- Carries 5 W from a motor drive's power transistors into a metal plate, inside a closed robot joint without moving air.
- Datum: the joint's axis (x = y = 0) on the plate's face (z = 0); all in mm.
- Hot side: the underside of a circuit board at z = 15, over x 1 to 19 and y −46 to −12.5. A soft insulating pad, 3 W/mK and 1.0 thick when squeezed, lies against it.
- Cold side: the plate, with two M3 threads, 10 deep, at (14.5, −29) and (14.5, −37.5).
- Turning parts on the axis: a disc of radius 22 up to z = 7.2, and a ring of radius 11.5 up to z = 11.6.
- Fixed neighbours: the plate's own hub round the axis, of radius 23.5 and 2.5 high; a screw head 5.5 across and 3 high at (12.2, −45.4); a solenoid of radius 8 at (28.1, −16.3), with a lug of radius 3 at (22.6, −25.8).
- The board is fitted afterwards, from above.
- Yearly need: 9,000.

The hot area is larger than the free spot on the plate, so the block is a foot with a wider top. The foot is 16.5 × 18 mm and 8 mm high, and stands between the turning disc and the screw head, 3 mm from the one and about 1.1 mm from the other. The 6 mm thick top reaches out over both, 0.8 mm above the disc, and ends 1 mm short of the inner ring. Its face is at 14 mm, which leaves the pad its 1.0 mm.

This section is the same all along x, so 6063-T6 is extruded to it, sawn to 18 mm and drilled. Aluminium conducts well: the foot costs 5 × 0.008/(200 × 279e-6) = 0.7 K. The pad, over 537 mm² of face, costs about 3 K.

The two M3 × 16 screws sit in counterbores 3.5 mm deep, so their heads stay 0.5 mm below the pad, and they have 5.5 mm of thread in the plate.

CAD program (build123d, mm):

```python
"""Heat block. It leads a large bridge's 5 W into the rear plate; its top reaches out over the code disc and a plate screw."""

import math
from dataclasses import dataclass
from build123d import *

DRILL_POINT = 140
PITCH = {2: 0.4, 2.5: 0.45, 3: 0.5, 4: 0.7, 6: 1, 8: 1.25}  # ISO 261 coarse
CLEARANCE = {2: 2.4, 2.5: 2.9, 3: 3.4, 4: 4.5, 6: 6.6}  # ISO 273 medium
CAP_HEAD = {2: (3.8, 1.5), 2.5: (4.5, 2), 3: (5.5, 2.5), 4: (7, 3), 6: (10, 5)}  # ISO 4762: head, key
BOARD_SPACER = (2.5, 15)
HEAT_LENGTH, HEAT_TOP, HEAT_FOOT, HEAT_STEP = (1, 19), (-46, -12.5), (-41.5, -25), 8  # block under a large bridge: x, y, y, height of the foot
HEAT_SCREW, HEAT_SPOTS, GAP_PAD = (3, 16), ((14.5, -29), (14.5, -37.5)), (1.2, 1)  # pad: free and squeezed


def tan(angle):
    return math.tan(math.radians(angle))


def chamfered(corners):
    """A closed outline from corners (r, z), or (r, z, chamfer)."""
    outline = []
    for k, corner in enumerate(corners):
        here = Vector(corner[:2])
        beside = (corners[k - 1], corners[(k + 1) % len(corners)])
        points = [here + (Vector(p[:2]) - here).normalized() * corner[2] for p in beside] if len(corner) == 3 else [here]
        outline += [(p.X, p.Y) for p in points]
    return outline


def turned(corners, mode=Mode.ADD, on=Plane.XY):
    """Revolves an outline about the z axis of a plane."""
    with BuildSketch(Plane(on.origin, on.x_dir, -on.y_dir)) as section:
        Polygon(*chamfered(corners), align=None)
    revolve(section.sketch, Axis(on.origin, on.z_dir), mode=mode)


@dataclass
class Holes:
    """Like holes that start at height z of a plane and run up (way 1) or down (-1)."""

    name: str
    at: list
    z: float
    way: int
    d: float
    depth: float  # of the thread, or of the full diameter
    tapped: bool = False
    through: bool = False
    reamed: bool = False
    counterbore: tuple = None  # diameter, depth
    countersink: float = 0
    fine: float = 0
    beyond: float = 0  # drilled depth, where the core hole runs on past the thread
    on: Plane = None

    def __post_init__(h):
        h.on = h.on or Plane.XY
        h.pitch = (h.fine or PITCH[h.d]) if h.tapped else 0
        h.core = round(h.d - h.pitch, 2)
        h.drilled = h.beyond or h.depth + (0 if h.through else 2 * h.pitch + h.reamed)
        h.along = h.on.z_dir * h.way
        h.mouths = [h.on.from_local_coords((x, y, h.z)) for x, y in h.at]

    def threads(h):
        return [{"male": False, "d": h.d, "pitch": h.pitch, "from": list(p), "to": list(p + h.along * h.depth)} for p in h.mouths if h.tapped]


def drill(*patterns):
    for h in patterns:
        mouth = [(h.d / 2, 0)]
        if h.counterbore:
            mouth = [(h.counterbore[0] / 2, 0), (h.counterbore[0] / 2, h.counterbore[1]), (h.d / 2, h.counterbore[1])]
        if h.countersink:
            mouth = [(h.countersink / 2, 0), (h.d / 2, (h.countersink - h.d) / 2)]
        core = h.core / 2 - 0.1 * h.reamed
        foot = [(core, h.depth), (core, h.drilled)] if h.drilled > h.depth else []
        point = 0 if h.through else core / tan(DRILL_POINT / 2)
        with BuildPart(mode=Mode.PRIVATE) as hole:
            turned([(0, 0), *mouth, (h.d / 2, h.depth), *foot, (0, h.drilled + point)])
        add([Plane(p, h.on.y_dir, h.along).location * hole.part for p in h.mouths], mode=Mode.SUBTRACT)


def heat_block_outline():
    (outer, inner), (heel, toe), top = HEAT_TOP, HEAT_FOOT, BOARD_SPACER[1] - GAP_PAD[1]
    return [(heel, 0), (toe, 0), (toe, HEAT_STEP), (inner, HEAT_STEP), (inner, top), (outer, top), (outer, HEAT_STEP), (heel, HEAT_STEP)]


def heat_block_holes():
    d, top = HEAT_SCREW[0], BOARD_SPACER[1] - GAP_PAD[1]
    return Holes("screws", HEAT_SPOTS, top, -1, CLEARANCE[d], top, through=True, counterbore=(CAP_HEAD[d][0] + 1, d + 0.5))


with BuildPart() as part:
    with BuildSketch(Plane.YZ.offset(HEAT_LENGTH[0])):
        Polygon(*heat_block_outline(), align=None)
    extrude(amount=HEAT_LENGTH[1] - HEAT_LENGTH[0])
    drill(heat_block_holes())

result = part.part
```
